A small drone is switched on by a finger on its roof, but the switch sits on a circuit board deep below; this part carries the push down. Take the top of the switch's plunger as zero, with heights upward. The plunger is 3.5 mm across with a 0.15 mm chamfer, stands 3.5 mm proud of its 6 mm square housing, and moves 0.25 mm at 1.6 N. Above it, on the same axis, the roof has a 9.4 mm hole whose inner rim is at 25.7 mm and whose outer surface is at about 28 mm. The part must stay in the aircraft even if it comes off the plunger, and the switch itself must end the stroke. 200,000 a year.

The button has to bridge almost 28 mm, ride on the plunger alone and be unable to fall out. I mould it in PP as one round piece, so the tool needs no slides.

A tubular stem 5.1 mm across ends in a socket of 3.44 mm, a light press on the 3.5 mm plunger. A shoulder in the stem stands on the plunger's top and takes the push. The socket is 2.8 mm deep, which leaves 0.7 mm to the switch housing, so the 0.25 mm stroke ends in the switch.

The head is 8.6 mm across, with 0.4 mm of air all round in the roof hole, and its top at 27.9 mm is almost flush. An 11 mm flange below the roof is wider than the hole and keeps the button in; 0.4 mm of play above it stops it from rubbing at rest. The stem is bored out and the head is a cup with a 0.8 mm skirt, so there is no solid lump. But the drafts thicken the stem's wall from 1.1 mm at the shoulder to 1.7 mm at the head, where the top is only 1.1 mm thick, so a shallow sink ring about 4 mm across can show on the top. It harms only the looks; the tool needs a spark-eroded texture on that face to mask it. A fine ring groove marks the middle.

The model, in build123d:

```python
"""Power button. z = 0 is the shoulder in the stem, which stands on the switch's plunger."""

import math
from build123d import *

FINE_DRAFT = 0.6
GRIP = 0.06
BUTTON_D = 8.6
BUTTON_TOP = 52.7
BUTTON_FLANGE, BUTTON_PLAY, COLLAR_Z = (11, 0.8), 0.4, 50.5
BUTTON_RING = 6.4  # a fine groove round the button's middle
BUTTON_STEM, BUTTON_SOCKET = (5.1, 2.9), 2.8  # a tube that is pressed on the switch's plunger; its end stays clear of the housing over the switch's longest travel
BOARD_T = 0.8
FLIGHT_Z = 17
SWITCH_H = 7
SWITCH_BUTTON_D = 3.5


def slope(degrees):
    return math.tan(math.radians(degrees))


def plan(points, z=0, inset=0, on=Plane.XY):
    """A face through (x, y) or (x, y, corner radius), z above the plane, moved in by inset."""
    spots = [Vector(p[0], p[1], z) for p in points]
    hand = math.copysign(1, sum(a.cross(b).Z for a, b in zip(spots, spots[1:] + spots[:1])))
    corners = []
    for k, spot in enumerate(spots):
        come, go = (spot - spots[k - 1]).normalized(), (spots[(k + 1) % len(spots)] - spot).normalized()
        turn = math.atan2(come.cross(go).Z, come.dot(go))
        left = Vector(0, 0, 1).cross(come + go).normalized()
        spot = spot + left * (hand * inset / math.cos(turn / 2))
        if len(points[k]) < 3 or not points[k][2]:
            corners.append([spot])
            continue
        r = max(points[k][2] - inset * hand * math.copysign(1, turn), 0.2)
        run = r * math.tan(abs(turn) / 2)
        corners.append([spot - come * run, spot + left * math.copysign(r / math.cos(turn / 2) - r, turn), spot + go * run])
    edges = []
    for corner, following in zip(corners, corners[1:] + corners[:1]):
        if len(corner) == 3:
            edges.append(Edge.make_three_point_arc(*corner))
        edges.append(Edge.make_line(corner[-1], following[0]))
    return on.location * Face(Wire(edges))


SWITCH_TOP = FLIGHT_Z + BOARD_T + SWITCH_H
FLANGE_UNDER = COLLAR_Z - BUTTON_PLAY - BUTTON_FLANGE[1] - SWITCH_TOP

top, flange = BUTTON_TOP - SWITCH_TOP, FLANGE_UNDER + BUTTON_FLANGE[1]
r, ring, rim, under = BUTTON_D / 2, BUTTON_RING / 2, BUTTON_FLANGE[0] / 2, FLANGE_UNDER
(stem, bore), socket, lean = (d / 2 for d in BUTTON_STEM), (SWITCH_BUTTON_D - GRIP) / 2, top * slope(FINE_DRAFT)
with BuildPart() as button:
    revolve(plan([(0, top - 1.1), (bore - lean, top - 1.1), (bore, 0), (socket, 0), (socket, 0.4 - BUTTON_SOCKET), (socket + 0.25, -BUTTON_SOCKET), (stem, -BUTTON_SOCKET),
                  (stem + lean, top - 1.1), (r - 0.85, top - 1.1), (r - 0.8, under), (rim, under), (rim - 0.02, flange), (r, flange),
                  (r - 0.05, top, 0.4), (ring + 0.25, top), (ring, top - 0.3), (ring - 0.25, top), (0, top)], on=Plane.XZ), Axis.Z)

result = button.part
```
